Inside a toy puppy's plush tail something must hold it up, wag it and survive a child.

Datum: the upright wagging shaft's axis; z = 0 lies 2 mm above the shoulder on that shaft.

- The shaft ends in a key from z = -2 to 5: 4.3 mm round, with flats 3.3 mm apart that face the toy's sides. These are sizes at its top; it widens downward with 0.6° of draft on each side.
- A steel pin, 2 × 8 mm, crosses the key from side to side at z = 2.
- The tail leans back 60° from upright. Its plush sleeve leaves room for a core up to 17 mm wide fore and aft, 16 mm thick, reaching 51 mm from the axis along the lean.
- Ahead of the shaft the toy's back rises: 12 mm forward of the axis its fur reaches z = 2.2, and the sleeve's hem lies at z = 3.7.
- It swings 20° to each side, 1.4 times a second.
- Children pull with 90 N, and the packed toy is dropped from 1 m.
- 500,000 a year.

A stiff core could snap or lever the shaft off its bearings when the carton lands on the tail. I mould the whole piece in TPE, as a blade 2.8 mm thick that folds sideways under a knock and springs back. It fills the sleeve's width of nearly 17 mm, so it stands up under the tail's own weight and keeps the fur in shape.

Ahead of the hub the blade ends at z = 4. If its lower edge stayed at z = 1, as it does behind the hub, it would run about 12 mm ahead of the axis, and the corner there would stand 2.7 mm below the sleeve's hem and 1.2 mm deep in the fur of the back, where it would rub at each wag. At z = 4 the edge runs only 9.8 mm ahead, where the hem lies at z = 2.3 and the fur reaches z = 1, so it stands 1.7 mm above the hem and 3 mm above the fur.

At its root the blade grows out of a hub about 8 mm across. A socket with two flats, 6.8 mm deep, takes the key and turns with it. The hub starts 0.2 mm above the shaft's shoulder so that it seats on the key and not on the shoulder.

The cross pin holds it against a pull. Outside the flats about 2.3 mm of pin bears in the hub on each side. At 90 N that is 90/(2 × 2.3 × 2) = 9.8 MPa, high for a soft material, so the pull has to be tested.

The model, in build123d:

```python
"""Tail spine. A soft blade that folds under a knock, on a hub that is pinned to the shaft's flats.

The origin is the brief's, but Y runs up the shaft (the brief's z), X to the toy's rear and Z to its left.
TAIL_KEY, TAIL_PIN_Z and TAIL_SEAT give heights above the ground; TAIL_SEAT is the brief's z = 0.
"""

import math
from functools import cache
from itertools import pairwise
from build123d import *

def polar(centre, radius, angle):
    return (centre[0] + radius * math.cos(math.radians(angle)), centre[1] + radius * math.sin(math.radians(angle)))


STANDING = (Align.CENTER, Align.CENTER, Align.MIN)
TORSO_FORM = (  # back and rump
    (-34, 55, 55, 0, 0, 2.4),
    (-31, 44, 65, -13, 13, 2.6),
    (-24, 38, 70, -21, 21, 3),
    (-15, 34, 74, -25, 25, 3.5),
    (-4, 29, 77, -29, 29, 3.6),
    (10, 17, 81, -35, 35, 3.7),
    (24, 8, 85, -39, 39, 3.8),
    (45, 7, 89, -41, 41, 3.8),
    (65, 7, 91, -41, 41, 3.8),
    (85, 8, 88, -40, 40, 3.8),
    (100, 13, 80, -37, 37, 3.7),
    (111, 24, 70, -31, 31, 3.4),
    (118, 34, 60, -19, 19, 2.8),
    (121, 47, 47, 0, 0, 2.4),
)
HAUNCH_FORM = (  # a hind leg; it and the torso serve here only to tell forms that lie along X from the tail, along Y
    (2.5, 11, 11, 0, 0, 2),
    (5, 3.5, 18, -7, 7, 2.2),
    (12, 0, 23.5, -12, 12, 2.5),
    (21, 0, 26, -14, 14, 2.5),
    (33, 0, 26, -13, 13, 2.7),
    (47, 0, 44, -13, 13, 2.7),
    (61, 0, 57, -13, 13, 2.7),
    (76, 0, 61, -13, 13, 2.7),
    (91, 0, 56, -13, 13, 2.7),
    (102, 9, 47, -11, 11, 2.6),
    (108, 28, 28, 0, 0, 2.4),
)
TAIL_FORM = (  # from root to tip
    (-20, -1, -1, 0, 0, 2),
    (-14, -9, 7, -8, 8, 2),
    (-1, -12.5, 10, -10, 10, 2),
    (15, -12, 11, -11, 11, 2),
    (30, -12, 10, -11, 11, 2),
    (44, -12, 6, -9, 9, 2),
    (54, -4, -4, 0, 0, 2),
)
TAIL_LEAN = 60  # back from its upright shaft: the tip wags 15 to each side
PLUSH = 3  # short white plush with its pile, drawn smooth
DRAFT = 0.6
SHELL_DRAFT = 1.5
TAIL_KEY = (82, 89, 4.3, 3.3)  # from, to, across, over the flats
TAIL_PIN = (2, 8)  # the sleeve shuts it in
TAIL_PIN_Z = 86
TAIL_HUB = 8
TAIL_SEAT = 84


@cache
def course(rows):
    """Steps between the rows, and slopes that never overshoot them and round off both tips."""
    steps = [math.hypot(b[0] - a[0], max(abs(v - u) for u, v in zip(a[1:5], b[1:5]))) for a, b in pairwise(rows)]
    rates = [[(v - u) / step for u, v in zip(a, b)] for (a, b), step in zip(pairwise(rows), steps)]
    between = [[2 * p * q / (p + q) if p * q > 0 else 0 for p, q in zip(a, b)] for a, b in pairwise(rates)]
    first, last = ([0, *(1.15 * v for v in rate[1:])] for rate in (rates[0], rates[-1]))
    return steps, [first, *between, last]


@cache
def row_at(rows, share):
    """The row at that share of the way from tip to tip."""
    steps, slopes = course(rows)
    run, k = share * sum(steps), 0
    while k < len(steps) - 1 and run > steps[k]:
        run, k = run - steps[k], k + 1
    t, step = run / steps[k], steps[k]
    return [
        (1 + 2 * t) * (1 - t) ** 2 * a + t * (1 - t) ** 2 * step * p + t * t * (3 - 2 * t) * b + t * t * (t - 1) * step * q
        for a, b, p, q in zip(rows[k], rows[k + 1], slopes[k], slopes[k + 1])
    ]


def on_form(rows, share, turn, side):
    """A point of a form; turn runs from 0 to 180 over one side of the parting plane, from which it leans in."""
    along, low, high, below, above, power = row_at(rows, share)
    across, up = polar((0, 0), 1, turn)
    full = (abs(across) ** power + abs(up) ** power) ** (-1 / power)
    depth = full * up * (above if side > 0 else below)
    lean = math.tan(math.radians(SHELL_DRAFT)) * depth * side
    along, width = along + lean * (1 - 2 * share) ** 3, (low + high) / 2 + full * across * ((high - low) / 2 - lean)
    return Vector(along, width, depth) if rows in (TORSO_FORM, HAUNCH_FORM) else Vector(width, along, depth)


@cache
def outward(rows, share, turn, side):
    here = on_form(rows, share, turn, side)
    way = (on_form(rows, share + 0.001, turn, side) - here).cross(on_form(rows, share, turn + 0.1, side) - here)
    return way.normalized() * (-side if rows in (TORSO_FORM, HAUNCH_FORM) else side)


def rib_line(rows, share, side, inset, past, tip):
    """Half a section, moved in by inset; past carries it over the parting plane."""
    turns = range(0, 181, 10)
    axis = Vector(1, 0, 0) if rows in (TORSO_FORM, HAUNCH_FORM) else Vector(0, 1, 0)
    points = [on_form(rows, share, t, side) - outward(rows, share, t, side if t % 180 else 1) * inset for t in turns]
    if tip:
        points = [p - axis * axis.dot(p - points[0]) for p in points]
    rims = [abs(points[0].Z), abs(points[-1].Z)]
    points = [p + Vector(0, 0, side * (rims[t > 90] - past) * (1 - math.sin(math.radians(t)))) for p, t in zip(points, turns)]
    points[0], points[-1] = (Vector(p.X, p.Y, -side * past) for p in (points[0], points[-1]))
    return Edge.make_spline(points, parameters=list(turns))


@cache
def body(rows, inset=0, side=0, past=0):
    """A form as one smooth solid, or its half on one side, inset from the fur's outside."""
    length, count = sum(course(rows)[0]), 34
    start, sections = 2.5 / length, []
    for k in range(count):
        even = k / (count - 1)
        share = start + (1 - 2 * start) * (0.3 * even + 0.7 * math.sin(math.pi / 2 * even) ** 2)  # closer toward the tips
        lines = [rib_line(rows, share, s, inset, past, k in (0, count - 1)) for s in ((side,) if side else (1, -1))]
        sections.append(Wire(lines + [Edge.make_line(lines[0] @ 1, lines[0] @ 0)] if side else lines))
    return Solid.make_loft(sections)


def flatted(across, flats):
    """A round with two flats."""
    with BuildSketch() as outline:
        Circle(across / 2)
        Rectangle(flats, 2 * across, mode=Mode.INTERSECT)
    return outline.sketch


start, end, across, flats = TAIL_KEY
blade = body(TAIL_FORM, PLUSH + 0.1).intersect(Plane.XY.offset(1.4)).face().rotate(Axis.Z, -TAIL_LEAN)
with BuildPart() as spine:
    extrude(blade, 2.8, dir=(0, 0, -1))
    split(bisect_by=Plane((0, 1, 0), z_dir=(0, 1, 0)))
    with Locations((0, 4)):  # ahead of the hub the blade ends above the sleeve's hem, clear of the fur on the back
        Box(20, 10, 10, align=(Align.MAX, Align.MAX, Align.CENTER), mode=Mode.SUBTRACT)
    with Locations(Pos(0, start - TAIL_SEAT + 0.2) * Rot(-90, 0, 0)):
        Cone(TAIL_HUB / 2 - 0.2, TAIL_HUB / 2 + 0.2, end - start + 1.6, align=STANDING)
    with BuildSketch(Plane((0, end - TAIL_SEAT, 0), x_dir=(0, 0, 1), z_dir=(0, -1, 0))):
        add(flatted(across, flats))
    extrude(amount=10, taper=-DRAFT, mode=Mode.SUBTRACT)
    with Locations((0, TAIL_PIN_Z - TAIL_SEAT)):
        Cylinder(TAIL_PIN[0] / 2, 2 * TAIL_HUB, mode=Mode.SUBTRACT)

result = spine.part
```
